- The spindle links the two blade grips of a helicopter drone's rotor and lets both blades turn in pitch. One per machine, 200 a year.
- Measured from the rotor's centre, the same both ways:
  - rubber sleeve, 9.6 mm bore when free, from 14 to 23
  - ball bearing, 10 bore, from 24.5 to 30.5
  - thrust bearing, 8 bore, from 49 to 54.75, then a 0.5 shim
  - ball bearing, 8 bore, from 55.25 to 62.25
- Each blade pulls outward with 4.2 kN. The pull arrives through the thrust bearing and leaves the stack at its outer end, 62.25.
- The blade's root begins at 75, and the grip's bore there is 22.4.
- The blades' lift also bends the spindle, at 1,200 rpm.
- Bearings must slide on from the ends. Damp, chemical air.

The pull has to be caught outside the last bearing, in the 12.75 mm before the blade's root. An M6 end with a washer and a full-height lock nut fits: the nut ends at about 72 and the spindle at 73.5. The thread's 20.1 mm² carries 4.2 kN at 209 MPa.

Bending makes fatigue the greater worry. I turn the spindle from 42CrMo4, harden and temper it to 34 HRC, then grind the seats. The 10 mm middle ends at 44.5 and runs down to each 8 mm journal in a ground blend of 5 mm radius, which is complete at 47.5, short of the thrust bearing. A sharp step there would be where a crack starts.

The seats are ground 0.04 under size. Nickel plating takes up half of that, protects the steel, and leaves a sliding fit for the bearings. A 2 mm centre hole in each end carries the part between centres. In a plain hole a centre would ride on the edge, so each hole opens in a 60° cone, 4 mm wide at the end face. The centre's point reaches 3.5 mm in, so the hole is 4.5 mm deep in all. It ends at 69, which leaves the thread whole where the nut begins, near 64, and the full pull acts. The spindle's bending life still has to be proved by test.

CAD program (OpenSCAD, mm):

```openscad
// Spindle. A full-height lock nut of class 10 on each M6 end takes its blade's pull

$fn = 96;

LEAD_IN = 0.4;
PLATED = 0.04;  // a shaft's play before its nickel, which takes half of it
GRIP_BEARING = [10, 22, 6];
END_BEARING = [8, 22, 7];
GRIP_THRUST = [8, 21, 5.75];  // needles to ISO 3031, since each blade pulls with 4.2 kN
GRIP_THRUST_X = 49;
SHIM = 0.5;
SPINDLE_STEP = 47.5;
SPINDLE_END = GRIP_THRUST_X + GRIP_THRUST[2] + SHIM + END_BEARING[2];
SPINDLE_TIP = 73.5;
SPINDLE_BLEND = 5;  // the radius that leads each journal into the spindle's middle
THREAD = 6;

// the hole clears the centre's point; the cone has 60 degrees, and this width at the end face
CENTRE_HOLE = [2, 4.5];
CENTRE_CONE = 4;

middle_r = (GRIP_BEARING[0] - PLATED) / 2;
journal_r = (END_BEARING[0] - PLATED) / 2;
shoulder = SPINDLE_END - 0.1;
cone_depth = (CENTRE_CONE - CENTRE_HOLE[0]) / 2 * sqrt(3);

// The blend's arc, from the middle's surface down to the journal's
blend_angle = acos(1 - (middle_r - journal_r) / SPINDLE_BLEND);
blend_steps = 12;
blend = [
    for (k = [0 : blend_steps])
        let (a = blend_angle * (1 - k / blend_steps))
        [journal_r + SPINDLE_BLEND * (1 - cos(a)), SPINDLE_STEP - SPINDLE_BLEND * sin(a)]
];

// The [radius, z] line of the upper half, from the middle over the tip into the centre hole
half_line = concat(blend, [
    [journal_r, shoulder - LEAD_IN],
    [journal_r - LEAD_IN, shoulder],
    [THREAD / 2, shoulder],
    [THREAD / 2, SPINDLE_TIP - LEAD_IN],
    [THREAD / 2 - LEAD_IN, SPINDLE_TIP],
    [CENTRE_CONE / 2, SPINDLE_TIP],
    [CENTRE_HOLE[0] / 2, SPINDLE_TIP - cone_depth],
    [CENTRE_HOLE[0] / 2, SPINDLE_TIP - CENTRE_HOLE[1]],
    [0, SPINDLE_TIP - CENTRE_HOLE[1]]
]);

module spindle() {
    lower_line = [
        for (k = [len(half_line) - 1 : -1 : 0])
            [half_line[k][0], -half_line[k][1]]
    ];
    rotate_extrude()
        polygon(concat(lower_line, half_line));
}

spindle();
```
